- Cylinder and housing of a pneumatic two-jaw gripper, 3,000 a year. Datum: base centre, z up, x across the wide faces.
- Piston: 31.7 mm in a 32 mm bore, landing at z 15.1; 14.9 mm stroke in about 0.12 s.
- Bore cover: O-ring at z 47.5 to 50.2; above z 51.7 it widens at 30° to the axis, to 32.7 mm.
- Pivot block on top, z 65: pilot 32.96 mm, 11.9 long; M3 screws at (±19.5, ±13), 7 mm deep; 3 mm dowel at (19.5, 6.5).
- Cap: four hooks at x ±2, y ±16.2; 0.7 mm barbs catch at z 59.1.
- Machine: M6 with 9 H8 seats, 2.1 deep, at x ±14.5, z 10.5 in both wide faces, and y ±12.5 in the base.
- Two G1/8 ports, ISO 16030.
- Switch T-slots: 5.3 mouth, 6.6 inside, 5.2 deep.
- 8 bar; within 60 × 45 mm.

The switch slots are undercut and can run the whole height, so I extrude the section in 6063-T6, with a slot in each narrow face. At 3,000 a year that is about 200 m of profile. It is sawn to 65 mm, machined, honed and hard anodised for the piston seal.

At 51 × 38 mm the wide walls are 3 mm at the bore, and 8 bar gives 0.8 × 16/3 = 4.3 MPa. The M6 holes cross the foot, 1.6 mm under the bore's floor, so the bore is blind and loaded from above. Its top is 33 mm wide, so that the seals pass the groove for the cap's hooks without touching it. A 30° cone then leads them into the 32 mm bore.

The ports lie 11.2 mm off the middle of one narrow face, clear of the switch slot, in 15 mm spot faces where a 13 mm hexagon can turn. Drillings of 1.1 mm from port to bore throttle the stroke.

The model, in FreeCAD:

```python
"""Body."""

import math
import FreeCAD as App
import Part
from FreeCAD import Vector

WIDTH = 51  # over the crowned narrow faces
FACE_WIDTH = 48  # of the flat wide faces
DEPTH = 38
CORNER_R = 0.9
BODY_H = 65
CROWN_SAG = (WIDTH - FACE_WIDTH) / 2
CROWN_R = (DEPTH**2 / 4 + CROWN_SAG**2) / (2 * CROWN_SAG)
SENSOR_MOUTH = 5.3
SENSOR_W = 6.6
SENSOR_DEPTH = 5.2
SENSOR_LIP = 1.1
SENSOR_FLOOR_R = 1.2
SENSOR_LIP_R = 0.4
PORT_D = 9.728
PORT_DRILL = 8.8
PORT_Y = -11.2
PORT_Z = (19.5, 45)  # opens, closes
PORT_THREAD = 7.4  # ISO 16030
PORT_DEPTH, PORT_FLOOR_R = 8.8, 0.5  # room under the tap; the round corner leaves 0.9 of wall to the bore
PORT_CHAMFER = 0.3
SPOT_D = 15  # ISO 16030: a fitting's 13 mm hexagon turns in it
SPOT_X = -24.1
SPOT_LAND = 0.6  # upright wall under the spot face's bevel
THROTTLE_D = 1.1  # fixed throttles from the ports into the bore
THROTTLE_Y, THROTTLE_Z = -8.8, (17.4, PORT_Z[1])
MOUNT_D = 6
MOUNT_DRILL = 5.1
MOUNT_PITCH = 29
MOUNT_Z = 10.5
MOUNT_THREAD = 14  # from each wide face
SEAT_D = 9
SEAT_DEPTH = 2.1
EDGE_BREAK = 0.3
BASE_PITCH = 25  # a second pair in the base
BASE_THREAD = 11
BASE_DRILLED = 12.6
PIVOT_X = 13
PIVOT_Z = 83
OVERTRAVEL = 1.5  # degrees past parallel with nothing between the jaws, and no air
UNDERSWING = 2  # degrees further until the lower bumper is flat
OPENING = 90
OVERSWING = 0.5  # degrees further until the bumper is flat
PRESS = 0.01  # the 3 mm dowel is bought, and m6: 0.002 to 0.008 over size. So its fit is made in the hole
PIN_X = 6
CRANK = PIVOT_X - PIN_X  # from the pivot to the line that the drive pin runs on
SLOT_ANGLE = 33  # the slot points inward, so far below the level with the jaws parallel
SLOT_OFFSET = 2  # its centre line passes below the pivot


def pin_z(opening):
    """Height of the drive pins, the jaws opened so many degrees from parallel."""
    a = math.radians(opening - SLOT_ANGLE)
    return PIVOT_Z + (CRANK * math.sin(a) - SLOT_OFFSET) / math.cos(a)


def lift(opening):
    """The piston's way up from where it rests closed, at that opening."""
    return pin_z(opening) - pin_z(-OVERTRAVEL)


STROKE = lift(OPENING + OVERSWING)  # 14.5
SINK = -lift(-OVERTRAVEL - UNDERSWING)  # down to the floor of the bore
BORE = 32
PISTON_Z = 15.5
FLOOR_Z = PISTON_Z - SINK
PISTON_D = BORE - 0.3  # acetal closes 0.11 of this at 60 C
FOOT_H = 2
LAND = 1.5
SEAL_GROOVE_W = 3.2
SEAL_GROOVE_Z = FOOT_H + LAND
MAGNET_H = 3
MAGNET_GROOVE_W = MAGNET_H + 0.1
MAGNET_GROOVE_Z = SEAL_GROOVE_Z + SEAL_GROOVE_W + LAND
PISTON_H = MAGNET_GROOVE_Z + MAGNET_GROOVE_W + LAND
MOUTH_D = 33  # the top of the bore is wider than both seals, which pass the clips' groove without touching
COVER_D = PISTON_D
COVER_Z = PISTON_Z + PISTON_H + STROKE
NOSE_H = 3.2
COVER_GROOVE_W = 2.65
COVER_GROOVE_Z = NOSE_H + LAND
COVER_CONE_Z = COVER_GROOVE_Z + COVER_GROOVE_W + LAND
LEAD_ANGLE = 30  # the cone that seats the cover leads both seals into the bore
MOUTH_LEAD = 0.5  # a like cone on top of the body
COVER_PLAY = 0.15  # between that cone and the pivot block; pressure holds the cover up against the block
BLOCK_SCREW_D = 3
BLOCK_SCREW_DRILL = 2.5
BLOCK_SCREW_X, BLOCK_SCREW_Y = 19.5, 13
BLOCK_THREAD, BLOCK_DRILLED = 8.5, 10
DOWEL_D = 3
DOWEL_AT = (BLOCK_SCREW_X, 6.5)
DOWEL_SEAT, DOWEL_SEAT_L, DOWEL_DRILL, DOWEL_DRILLED = DOWEL_D - PRESS, 4.7, 2.8, 6
CLIP_GROOVE_D, CLIP_GROOVE_Z, CLIP_GROOVE_W = 34.7, 57, 2.2
SIDES = (-1, 1)


def slope(degrees):
    return math.tan(math.radians(degrees))


SEAT_CONE_Z = COVER_Z + COVER_CONE_Z + (BORE - COVER_D) / 2 / slope(LEAD_ANGLE) - COVER_PLAY
BLOCK_SCREWS = [(x * BLOCK_SCREW_X, y * BLOCK_SCREW_Y) for x in SIDES for y in SIDES]


def crown_x(y):
    """Half the body's width at y."""
    return WIDTH / 2 - CROWN_R + math.sqrt(CROWN_R**2 - y**2)


def upright_edges(shape):
    """The edges over the whole height of an extrusion."""
    return [e for e in shape.Edges if abs(e.CenterOfMass.z - BODY_H / 2) < 0.01]


def outline():
    """Flat wide faces and crowned narrow ones, extruded."""
    y = DEPTH / 2
    x = crown_x(y)
    edges = []
    for side in SIDES:
        start, end = Vector(side * x, -side * y, 0), Vector(side * x, side * y, 0)
        edges.append(Part.LineSegment(Vector(-side * x, -side * y, 0), start).toShape())
        edges.append(Part.Arc(start, Vector(side * WIDTH / 2, 0, 0), end).toShape())
    plan = Part.Face(Part.Wire(edges)).extrude(Vector(0, 0, BODY_H))
    return plan.makeFillet(CORNER_R, upright_edges(plan))


def body_section():
    """The extruded section, with a sensor slot in each narrow face."""
    floor_x = WIDTH / 2 - SENSOR_DEPTH
    slot = Part.makeBox(SENSOR_DEPTH - SENSOR_LIP, SENSOR_W, BODY_H, Vector(floor_x, -SENSOR_W / 2, 0))
    slot = slot.makeFillet(SENSOR_FLOOR_R, [e for e in upright_edges(slot) if e.CenterOfMass.x < floor_x + 0.01])
    slot_mouth = Part.makeBox(SENSOR_DEPTH, SENSOR_MOUTH, BODY_H, Vector(WIDTH / 2 - SENSOR_DEPTH / 2, -SENSOR_MOUTH / 2, 0))
    slot = slot.fuse(slot_mouth).removeSplitter()
    section = outline().cut(slot).cut(slot.mirror(Vector(0, 0, 0), Vector(1, 0, 0)))
    lips = [e for e in upright_edges(section) if abs(abs(e.CenterOfMass.y) - SENSOR_MOUTH / 2) < 0.01]
    return section.makeFillet(SENSOR_LIP_R, lips)


def polygon(points):
    """A flat face, from its corners."""
    return Part.Face(Part.makePolygon(points + [points[0]]))


def turned(*points):
    """A solid of revolution about z, from its corners (radius, z)."""
    return polygon([Vector(r, 0, z) for r, z in points]).revolve(Vector(0, 0, 0), Vector(0, 0, 1), 360)


def placed(shape, point, z_dir=Vector(0, 0, 1)):
    """A copy at that point, its z axis turned to z_dir."""
    return shape.transformed(App.Placement(point, App.Rotation(Vector(0, 0, 1), z_dir)).toMatrix())


def drill_point(d):
    """Length of a 140 degree point."""
    return d / 2 * slope(20)


def mounting_profile(thread):
    """Corners of the sleeve seat and M6 thread, from z = 0 down."""
    seat, bolt, core = SEAT_D / 2, MOUNT_D / 2, MOUNT_DRILL / 2
    return [(seat + EDGE_BREAK, 0), (seat, -EDGE_BREAK), (seat, -SEAT_DEPTH), (bolt + EDGE_BREAK, -SEAT_DEPTH),
            (bolt, -SEAT_DEPTH - EDGE_BREAK), (bolt, -thread), (core, -thread)]


def blind_hole(d, length, core, drilled):
    """Drilled, then tapped or reamed to d over length, its mouth broken; from z = 0 down."""
    return turned((0, 0), (d / 2 + EDGE_BREAK, 0), (d / 2, -EDGE_BREAK), (d / 2, -length), (core / 2, -length), (core / 2, -drilled), (0, -drilled - drill_point(core)))


def port_hole():
    """G1/8, from z = 0 down."""
    port = turned((0, 0), (PORT_D / 2 + PORT_CHAMFER, 0), (PORT_D / 2, -PORT_CHAMFER), (PORT_D / 2, -PORT_THREAD),
                  (PORT_DRILL / 2, -PORT_THREAD), (PORT_DRILL / 2, -PORT_DEPTH), (0, -PORT_DEPTH))
    floor = [e for e in port.Edges if e.CenterOfMass.z < -PORT_DEPTH + 0.01 and isinstance(e.Curve, Part.Circle)]
    return port.makeFillet(PORT_FLOOR_R, floor)


def spot_face(z):
    """Round about the port, and straight from there out past the front edge."""
    r = SPOT_D / 2
    land_x = SPOT_X - SPOT_LAND
    rim_x, rim_r = land_x - CROWN_SAG, r + CROWN_SAG
    half = [(SPOT_X, 0), (SPOT_X, r), (land_x, r), (rim_x, rim_r), (rim_x, 0)]
    full = [(SPOT_X, -r), (SPOT_X, r), (land_x, r), (rim_x, rim_r), (rim_x, -rim_r), (land_x, -r)]
    end = polygon([Vector(x, PORT_Y, z + h) for x, h in half]).revolve(Vector(0, PORT_Y, z), Vector(-1, 0, 0), 180)
    run = polygon([Vector(x, PORT_Y, z + h) for x, h in full]).extrude(Vector(0, -SPOT_D, 0))
    return end.fuse(run).removeSplitter()


bore, mouth = BORE / 2, MOUTH_D / 2
cylinder = turned((0, FLOOR_Z), (bore, FLOOR_Z), (bore, SEAT_CONE_Z), (mouth, SEAT_CONE_Z + (mouth - bore) / slope(LEAD_ANGLE)),
                  (mouth, BODY_H - MOUTH_LEAD / slope(LEAD_ANGLE)), (mouth + MOUTH_LEAD, BODY_H), (0, BODY_H))
port = port_hole()
face_profile = mounting_profile(MOUNT_THREAD)
face_hole = turned((0, 0), *face_profile, *[(r, -DEPTH - z) for r, z in reversed(face_profile)], (0, -DEPTH))
base_hole = turned((0, 0), *mounting_profile(BASE_THREAD), (MOUNT_DRILL / 2, -BASE_DRILLED), (0, -BASE_DRILLED - drill_point(MOUNT_DRILL)))
screw_hole = blind_hole(BLOCK_SCREW_D, BLOCK_THREAD, BLOCK_SCREW_DRILL, BLOCK_DRILLED)
dowel_hole = blind_hole(DOWEL_SEAT, DOWEL_SEAT_L, DOWEL_DRILL, DOWEL_DRILLED)
body = body_section()

# Blind bore, with a groove for the cap's clips
body = body.cut(cylinder)
body = body.cut(Part.makeCylinder(CLIP_GROOVE_D / 2, CLIP_GROOVE_W, Vector(0, 0, CLIP_GROOVE_Z)))

# Screws and dowel of the pivot block
for x, y in BLOCK_SCREWS:
    body = body.cut(placed(screw_hole, Vector(x, y, BODY_H)))
body = body.cut(placed(dowel_hole, Vector(*DOWEL_AT, BODY_H)))

# Ports: each spot face runs out toward the front edge
for z in PORT_Z:
    body = body.cut(spot_face(z))
    body = body.cut(placed(port, Vector(SPOT_X, PORT_Y, z), Vector(-1, 0, 0)))
for z in THROTTLE_Z:
    body = body.cut(Part.makeCylinder(THROTTLE_D / 2, -SPOT_X, Vector(SPOT_X, THROTTLE_Y, z), Vector(1, 0, 0)))

# Mounting holes
for x in SIDES:
    body = body.cut(placed(face_hole, Vector(x * MOUNT_PITCH / 2, DEPTH / 2, MOUNT_Z), Vector(0, 1, 0)))
for y in SIDES:
    body = body.cut(placed(base_hole, Vector(0, y * BASE_PITCH / 2, 0), Vector(0, 0, -1)))

result = body
Part.show(result)
```
